Two spray pumps hang under the front of a drone's frame, and this part carries them. Datum: the frame's inner end on the centre line; x outward, y across, in mm.
- Frame: four M4 threaded points in one level plane, facing down, at (20, ±55) and (140, ±60).
- Pumps: flat feet below that plane, each with four M4 threads, at (90, ±10), (90, ±48), (130, ±10) and (130, ±48).
- Mass: 0.34 kg a pump, and 0.1 kg of meters and fittings. Full thrust with an empty hopper makes them 3.9 times as heavy, about 30 N in all.
- Leads and hoses pass outside y ±70, except one 3 mm lead that rises at (69, 0).
- Spray chemicals may drip on it.
- Yearly need: 1,000.

All twelve screw points lie in one plane and the load is only about 30 N, so a flat plate is enough. I take 2 mm 5052-H32, which resists corrosion well.

The plate is 136 x 136 mm with 8 mm corners. At ±68 mm it stays inside the leads. Two windows, 44 x 88 and 22 x 88 mm, take out about 31 g of the 99 g blank, and the larger one lets the middle lead through. What remains is a frame with one cross strip: the strip and the outer edge carry the pumps' screws, and 24 mm sides join them to the inner edge.

Every hole is 4.5 mm, clearance for M4, which absorbs small errors between the frame's points and the pumps' feet. The laser cuts outline, windows and holes in one setting, and nothing needs bending.

The model, in FreeCAD:

```python
"""Pump bracket."""

import FreeCAD as App
import Part
from FreeCAD import Vector

PUMP_TOWERS = [(20, 55), (140, 60)]
CLEAR = {3: 3.4, 4: 4.5, 5: 5.5}  # clearance holes, ISO 273 medium
PLATE_T = 2
PUMP_X = 42
PUMP_Y = 29
PUMP_SCREWS = [(x, y) for x in (48, 88) for y in (-19, 19)]
SIDES = (1, -1)


def rect(x0, x1, y0, y1):
    return [(x0, y0), (x1, y0), (x1, y1), (x0, y1)]


def both(half):
    """Points on the +y side, followed by their mirror images."""
    return [*half, *((x, -y) for x, y in reversed(half))]


def slab(points, z0, z1, r):
    """Extrudes an outline with corners r from z0 to z1."""
    corners = [Vector(x, y, z0) for x, y in points]
    outline = Part.makePolygon(corners + corners[:1])
    solid = Part.Face(outline).extrude(Vector(0, 0, z1 - z0))
    upright = [e for e in solid.Edges if e.BoundBox.ZLength > (z1 - z0) / 2]
    return solid.makeFillet(r, upright)


def post(d, z0, z1, places):
    return [Part.makeCylinder(d / 2, z1 - z0, Vector(x, y, z0)) for x, y in places]


PUMP_HOLES = [(PUMP_X + x, side * PUMP_Y + y) for side in SIDES for x, y in PUMP_SCREWS]

plate = slab(rect(11, 147, -68, 68), 0, PLATE_T, r=8)
plate = plate.cut(slab(rect(34, 78, -44, 44), 0, PLATE_T, r=8))
plate = plate.cut(slab(rect(99, 121, -44, 44), 0, PLATE_T, r=8))
plate = plate.cut(post(CLEAR[4], 0, PLATE_T, both(PUMP_TOWERS) + PUMP_HOLES))

result = plate
Part.show(result)
```
